Each of the two worm drives in a prosthetic thumb needs a bearing for the worm's tail. The same part must back up the thrust bearing next to it. 200 a year.

All distances start at the end face of the motor's nose.
- The worm's tail is a hardened 4 mm journal that starts at 0.2 mm. Its first 1.8 mm are slotted across for the motor's tang.
- The thrust bearing's fixed washer, 9 mm across with a 4.2 mm hole, stands at 4.3 mm nominal. Its position must be adjustable in assembly, to leave the worm 0.1 mm of end float.
- The housing is a thread up to 1.2 mm, 9.25 mm wide up to 2.4 mm, and a 9 mm bore from there on. The part goes in from the motor's end.
- Load: 280 N of thrust and 90 N across the journal.
- Up to 610 rpm, in grease.

A plain sleeve can do both jobs: carry the journal in its bore and pass thrust from end to end. It is turned from phosphor bronze, which runs well in grease on a hardened shaft.

The outside is 8.96 mm, an easy slide into the 9 mm bore. The leading edge has a 0.3 mm chamfer to find that bore past the thread.

The bore is 4.03 mm, but only over the inner 2.3 mm. Nearest the motor it opens to 5 mm, for a depth of 2 mm at the nominal finished length, because the edges of the tail's slot would scrape there. The running length lies almost wholly where the housing supports the sleeve, and 90 N on 4 x 2.3 mm is about 10 MPa.

The thrust face keeps 41 mm², so 280 N presses it with under 7 MPa. Lapping an end sets the float without shims, but it can only shorten the sleeve and so add float. A sleeve turned to the nominal finished length of 4.3 mm would be too short wherever the tolerances of the housing, worm and bearings already leave more than 0.1 mm. So it is turned 4.6 mm long, with the 5 mm relief 2.3 mm deep, and lapped to fit at the motor's end, where the running length loses nothing. The stock makes up for as much as 0.3 mm of those tolerances.

The part in FreeCAD (millimetres):

```python
"""Worm bush. The worm's rear journal runs in it, and it backs the thrust bearing against the motor's nose. It is lapped to leave the worm its end float."""

import FreeCAD as App
import Part
from FreeCAD import Vector

RUN = 0.03
LEAD_IN = 0.3
THRUST = (4, 9, 4)
WORM_BUSH = 4.3
WORM_BUSH_RELIEF = (5, 2)
LAPPING_STOCK = 0.3  # on the motor's end, over the nominal finished length


def outline(points):
    return Part.Face(Part.makePolygon(points + points[:1]))


def turned(profile):
    """Revolves (x, diameter) points about x."""
    face = outline([Vector(x, d / 2, 0) for x, d in profile])
    return face.revolve(Vector(0, 0, 0), Vector(1, 0, 0), 360)


WORM_BUSH_OUTSIDE = [(-LAPPING_STOCK, THRUST[1] - 0.04), (WORM_BUSH - LEAD_IN, THRUST[1] - 0.04), (WORM_BUSH, THRUST[1] - 0.04 - 2 * LEAD_IN)]
WORM_BUSH_INSIDE = [(-LAPPING_STOCK, WORM_BUSH_RELIEF[0]), (WORM_BUSH_RELIEF[1], WORM_BUSH_RELIEF[0]), (WORM_BUSH_RELIEF[1], THRUST[0] + RUN), (WORM_BUSH, THRUST[0] + RUN)]

result = turned(WORM_BUSH_OUTSIDE + WORM_BUSH_INSIDE[::-1])
Part.show(result)
```
